Where each drive axle of a robotic mower leaves the sealed chassis, a metal flange of 74 x 50 mm with 6 mm corners is screwed to a flat plastic wall, and this gasket keeps mud and hose water out of the joint. Taking the axle as datum, four round feet of 7.4 mm stand on the flange at ±29 and ±17 mm and hold it 1 mm off the wall; a 42 mm gearbox is bolted to the flange's inner side, passes through the joint, and has its screw holes on a 36 mm circle, open to the outside. The machine uses two, which makes 30,000 a year.

The feet carry the screws' clamp load and fix the gap at 1 mm, with sheet of 1.25 mm squeezed by 20 percent. A gasket with the flange's full outline would be too broad for that. Solid rubber can only swell sideways, and at 60 Shore A so broad a sheet takes about 4 MPa. Some 1,800 mm² of it would bear on the wall, which makes 7 kN, while four 4.2 mm screws in plastic give about 4 kN, so the feet would stay off the wall. The gasket is therefore a plain ring, 50 mm outside: its 500 mm² on the wall take about 3 MPa, or 1.5 kN, under 0.4 kN a screw. Water that reaches the flange's screws outside the ring meets only blind holes. EPDM stands water and weather.

The bore is the part that needs care. Water can enter by the gearbox's screw holes and creep out past the gearbox's edge. A bore of 41.4 mm stretches over the 42 mm gearbox and hugs it, which closes that path; a clearance bore would leave it open.

The flange's own outline would also need four holes for the feet. At 8 mm they would be 0.3 mm clear of the feet all round, but a 4 mm land squeezed by 20 percent swells by about 0.5 mm on each side, so rubber could be caught under a foot. The ring stays almost 5 mm away from the feet and needs no holes for them. The narrowest land of the full outline, between a hole and the edge, would be 4 mm; the ring's is 4.3 mm all round.

All of it is one flat outline of even thickness, so a steel-rule die cuts it in one stroke.

CAD program (CadQuery, mm):

```python
"""Housing gasket."""

import cadquery as cq

GASKET_T = 1.25
GEAR_D = 42
GASKET_D = 50  # a ring so narrow that the screws can squeeze it until the flange's feet reach the wall
GASKET_BORE = GEAR_D - 0.6  # it hugs the gearbox, so that the gearbox screws' holes don't pass it by

gasket = (
    cq.Workplane("XY")
    .circle(GASKET_D / 2)
    .circle(GASKET_BORE / 2)
    .extrude(GASKET_T)
)

result = gasket
```
